One geared motor steers a combat robot's four wheel modules through two loops of 2 mm wire rope. The part to design sits on the motor's shaft and moves both loops. One is needed a year.

- Shaft: 12 mm, with a collar to seat against and, from 25.5 mm beyond it, an M8 end for a nut. Its key is 4 mm wide and 20 mm long with round ends, and stands 7.5 mm from the axis. At mid-travel the key points right, seen from the motor.
- Housing: a round room, 41 mm across, with 28 mm of depth beyond the collar.
- The ropes run at 19 mm from the axis. Seen from the motor, they leave level at these distances from the collar: 6.1 mm, bottom, to the left; 7.4 mm, top, left; 17.4 mm, top, right; 19.9 mm, top, left. The first two belong to one loop.
- Each rope end has a 5.5 mm ball stop.
- Travel is ±320°. Torque is 16 N m rated and 30 N m peak.
- Rope must never cross or jump.

A helical groove keeps the ropes from crossing. Its pitch is 2.5 mm for 2 mm rope, and it is 1.1 mm deep in a 38 mm drum, which puts the rope's centre at 19 mm. The rope then stands 0.5 mm from the housing's wall and cannot climb out.

At mid-travel each end leaves the drum 510° from its pocket. The hole from the pocket, with its rounded mouth, takes up 55° of these, so 455° lie in the groove, and 135° remain when the end is paid out furthest. In each loop one end winds in as the other pays out, so both use the same turns. That keeps the drum to 26 mm.

The ball stops lie in 7 mm pockets drilled lengthwise; two ends share one. Holes of 2.5 mm lead the ropes into the groove. Each rope bends by 55° at its hole's mouth, where a sharp edge would nick the wires, so the hole curves into the groove over an edge rounded to 1 mm.

At 30 N m the key presses with 4.4 kN on 1.5 × 16 mm between its round ends, or 185 MPa, which aluminium 6061 bears in temper T6, as it yields at about 240 MPa. The drum is turned, reamed and grooved from bar, then drilled and broached. The holes' mouths are rounded with a needle file and polished, so that no burr or ridge is left under the rope.

The part in CadQuery (millimetres):

```python
"""Rope drum. The four ends of the two ropes lie in one right-hand groove, and each is paid out as its other end is wound in.

z = 0 is the face on the collar, and z points away from the motor. Seen from the motor at mid-travel, x points right, to the key, and y down.
"""

import math
import cadquery as cq

ROPE_HOLE = 2.5
MOUTH_R, MOUTH_OUT = 1, 0.4  # the edge that the rope bends over; the bend ends so far outside the rope's radius, where its wall meets the rope's seat in the groove
DRUM_D, DRUM_L, DRUM_LEAD, DRUM_GROOVE_DEEP, DRUM_GROOVE_TIP, DRUM_GROOVE_ANGLE, DRUM_GROOVE_START = 38, 26, 2.5, 1.1, 1, 60, 0.5
DRUM_ROPE_R = DRUM_D / 2
DRUM_EXITS, DRUM_WRAP = [(810, -1), (990, 1), (2430, -1), (2790, 1)], 510
ANCHOR_R = 12
ANCHOR_D = 7
ANCHOR_TURN = math.degrees(math.acos(ANCHOR_R / DRUM_ROPE_R))
WIPER_SHAFT_D = 12
KEY_W = 4
KEYWAY_OUT = 7.8


def keyway(width, out):
    """Through the bore, on +x."""
    return cq.Workplane("XY").box(out, width, DRUM_L, centered=(False, True, False))


def groove_at(angle):
    """The height of the drum's groove, so many degrees along it."""
    return DRUM_GROOVE_START + DRUM_LEAD * angle / 360


def anchors():
    """For each rope's end, the middle of its pocket on the drum; z points along the hole that leads the rope into the groove."""
    places = []
    for angle, wound in DRUM_EXITS:
        height = groove_at(angle + wound * (DRUM_WRAP - ANCHOR_TURN))
        pocket = cq.Plane(origin=(ANCHOR_R, 0, height), xDir=(1, 0, 0), normal=(0, -wound, 0))
        spin = cq.Location((0, 0, 0), (0, 0, 1), (angle + wound * DRUM_WRAP) % 360)
        places.append(spin * cq.Location(pocket))
    return places


def lead_hole():
    """A rope's way from the middle of its pocket: along z, then over the rounded edge into the groove. The drum's axis lies towards -x."""
    bend = MOUTH_R + ROPE_HOLE / 2
    angle = math.acos((ANCHOR_R - bend) / (DRUM_ROPE_R + MOUTH_OUT - bend))
    straight = (ANCHOR_R - bend) * math.tan(angle)
    curve = (
        cq.Workplane("XY", origin=(0, 0, straight))
        .circle(ROPE_HOLE / 2)
        .revolve(math.degrees(angle), (-bend, 0, 0), (-bend, -1, 0))
    )
    return cq.Workplane("XY").circle(ROPE_HOLE / 2).extrude(straight).union(curve)


lead = lead_hole()
rim, floor, first = DRUM_D / 2 + 0.1, DRUM_D / 2 - DRUM_GROOVE_DEEP, groove_at(-360)
tip, mouth = DRUM_GROOVE_TIP / 2, DRUM_GROOVE_TIP / 2 + (rim - floor) * math.tan(math.radians(DRUM_GROOVE_ANGLE / 2))
helix = cq.Wire.makeHelix(DRUM_LEAD, DRUM_LEAD, floor, cq.Vector(0, 0, first))
turn = (
    cq.Workplane("XZ")
    .polyline([(floor, first - tip), (rim, first - mouth), (rim, first + mouth), (floor, first + tip)])
    .close()
    .sweep(cq.Workplane(obj=helix), isFrenet=True)
)

drum = cq.Workplane("XY").circle(DRUM_D / 2).extrude(DRUM_L)
for k in range(math.ceil(DRUM_L / DRUM_LEAD) + 1):
    drum = drum.cut(turn.translate((0, 0, k * DRUM_LEAD)))
drum = drum.cut(cq.Workplane("XY").circle(WIPER_SHAFT_D / 2).extrude(DRUM_L))
drum = drum.cut(keyway(KEY_W, KEYWAY_OUT))

pockets = (
    cq.Workplane("XY")
    .pushPoints([place.toTuple()[0][:2] for place in anchors()[:3]])  # the fourth end shares the second's pocket
    .circle(ANCHOR_D / 2)
    .extrude(DRUM_L)
)
drum = drum.cut(pockets)
for place in anchors():
    drum = drum.cut(cq.Workplane(obj=lead.val().moved(place)))

result = drum
```
